Fixed wall panel for an outdoor generator enclosure, between the discharge hood and the first door. Measure along from the hood joint, up from the frame and inward from the outer face.

The roof's underside is 1,088 up. M6 bolts hold the panel to frame and roof at 60 and 270 along, 36 in; and to hood and front wall at heights 90, 380, 670 and 960, 28 in.

The door starts at 327 along and spans heights 67 to 1,019, with a 3 mm gap. Its seal needs a face 20 in that reaches 25 past the door's edge. The latch pulls on the back of that face at mid-height. From 325 along, a sill fills the wall up to height 64 and a header from 1,022. M5 screws tie their flanges to the seal face at 334 along, heights 80 and 1,006.

Foam 25 mm thick is glued inside. All in millimetres; 1,200 a year.

The panel has to close the wall, tie frame, roof and hood together, and form one side of a doorway. One folded sheet does it: 2 mm DC01, laser-cut, bent and powder-coated for the weather.

The face is 324 × 1,088 mm, which leaves the 3 mm gap to the door. Bottom, top and hood edges have 50 mm flanges turned inward. They take eight 7 mm holes for the M6 bolts and stiffen the flat face that carries the foam.

The door edge folds back 20 mm and then out 28 mm: 3 mm of gap plus the 25 mm that the seal needs. Face and seal surface are thus one piece, with no joint for rain to find, and the step stiffens the edge against the latch's pull.

This seal flange runs only from height 66 to 1,020. Full length, it would cut into sill and header. Two 5.5 mm holes near its ends take the M5 screws.

The model, in CadQuery:

```python
"""Side panel. x = 0 is the hood joint, with the door toward -x; y is up from the frame; z = 0 is the outer face, with the inside toward -z."""

import cadquery as cq

CLEAR = {4: 4.5, 5: 5.5, 6: 7, 8: 9, 10: 11, 12: 13.5, 16: 18}
WIDTH = 940  # of the enclosure
HALF = WIDTH / 2
TANK_H = 635
FRAME_H = 153
DECK = TANK_H + FRAME_H
SKIN = 2
GAP = 3  # round each door
DOOR_H = 952
DOOR_Z = DECK + 67
PANEL_W = 324
STOP_DEPTH, STOP_LAP = 20, 25  # the flange that carries the seal: behind the face, and past the door's edge
STOP_W = STOP_LAP + GAP
WALL_FOOT, WALL_BOLT_Y = 50, 434
HEIGHT = 1878
EAVES = HEIGHT - SKIN
WALL_H = EAVES - DECK

BEND = 2 * SKIN  # outer radius of a bend; the inner one is SKIN
RELIEF = SKIN / 2  # at the corners, where two flanges meet


def section(x, y, out, along):
    """A workplane across the middle of an edge: x outward, y inward from the outer face."""
    return cq.Workplane(cq.Plane(origin=(x, y, 0), xDir=out, normal=along))


def lip(x, y, out, along, length):
    """A plain flange, with its bend, along one edge of the panel."""
    return (
        section(x, y, out, along)
        .moveTo(-BEND - SKIN, 0)
        .lineTo(-BEND, 0)
        .tangentArcPoint((0, BEND), relative=False)
        .lineTo(0, WALL_FOOT)
        .lineTo(-SKIN, WALL_FOOT)
        .lineTo(-SKIN, BEND)
        .tangentArcPoint((-BEND, SKIN), relative=False)
        .lineTo(-BEND - SKIN, SKIN)
        .close()
        .extrude(length / 2, both=True)
    )


def jamb(x, y, out, along, length):
    """The upright beside the door, with its stop flange."""
    return (
        section(x, y, out, along)
        .moveTo(-BEND - SKIN, 0)
        .lineTo(-BEND, 0)
        .tangentArcPoint((0, BEND), relative=False)
        .lineTo(0, STOP_DEPTH - SKIN)
        .tangentArcPoint((SKIN, STOP_DEPTH), relative=False)
        .lineTo(STOP_W, STOP_DEPTH)
        .lineTo(STOP_W, STOP_DEPTH + SKIN)
        .lineTo(SKIN, STOP_DEPTH + SKIN)
        .tangentArcPoint((-SKIN, STOP_DEPTH - SKIN), relative=False)
        .lineTo(-SKIN, BEND)
        .tangentArcPoint((-BEND, SKIN), relative=False)
        .lineTo(-BEND - SKIN, SKIN)
        .close()
        .extrude(length / 2, both=True)
    )


# The face, its corners relieved
face_w, face_h = PANEL_W - 2 * BEND, WALL_H - 2 * BEND
panel = (
    cq.Workplane("XY", origin=(-PANEL_W / 2, WALL_H / 2, -SKIN))
    .rect(face_w, face_h)
    .extrude(SKIN)
    .edges("|Z")
    .chamfer(RELIEF)
)

# Flanges at foot, eaves and hood, and the jamb at the door
across, upright = face_w - 2 * RELIEF, face_h - 2 * RELIEF
panel = (
    panel.union(lip(-PANEL_W / 2, 0, (0, -1, 0), (1, 0, 0), across))
    .union(lip(-PANEL_W / 2, WALL_H, (0, 1, 0), (-1, 0, 0), across))
    .union(lip(0, WALL_H / 2, (1, 0, 0), (0, 1, 0), upright))
    .union(jamb(-PANEL_W, WALL_H / 2, (-1, 0, 0), (0, -1, 0), upright))
)

# Ends the upright's stop flange at sill and header
for y0, y1 in ((0, DOOR_Z - DECK - 1), (DOOR_Z + DOOR_H - DECK + 1, WALL_H)):
    panel = panel.cut(
        cq.Workplane("XY")
        .box(STOP_W + SKIN, y1 - y0, 2 * SKIN, centered=False)
        .translate((-PANEL_W - STOP_W, y0, -STOP_DEPTH - SKIN))
    )

# Wall and roof bolts, through the flanges at foot and eaves
wall_bolts = (
    cq.Workplane("XZ")
    .pushPoints([(-x, WALL_BOLT_Y - HALF) for x in (60, 270)])
    .circle(CLEAR[6] / 2)
    .extrude(-WALL_H)
)

# Hood bolts
hood_bolts = (
    cq.Workplane("YZ")
    .pushPoints([(z, -28) for z in (90, 380, 670, 960)])
    .circle(CLEAR[6] / 2)
    .extrude(-2 * SKIN)
)

# Jamb screws, through the stop flange
jamb_screws = (
    cq.Workplane("XY", origin=(0, 0, -STOP_DEPTH - SKIN))
    .pushPoints([(-(PANEL_W + GAP + 7), z - DECK) for z in (DOOR_Z + 13, DOOR_Z + DOOR_H - 13)])
    .circle(CLEAR[5] / 2)
    .extrude(SKIN)
)

result = panel.cut(wall_bolts).cut(hood_bolts).cut(jamb_screws)
```
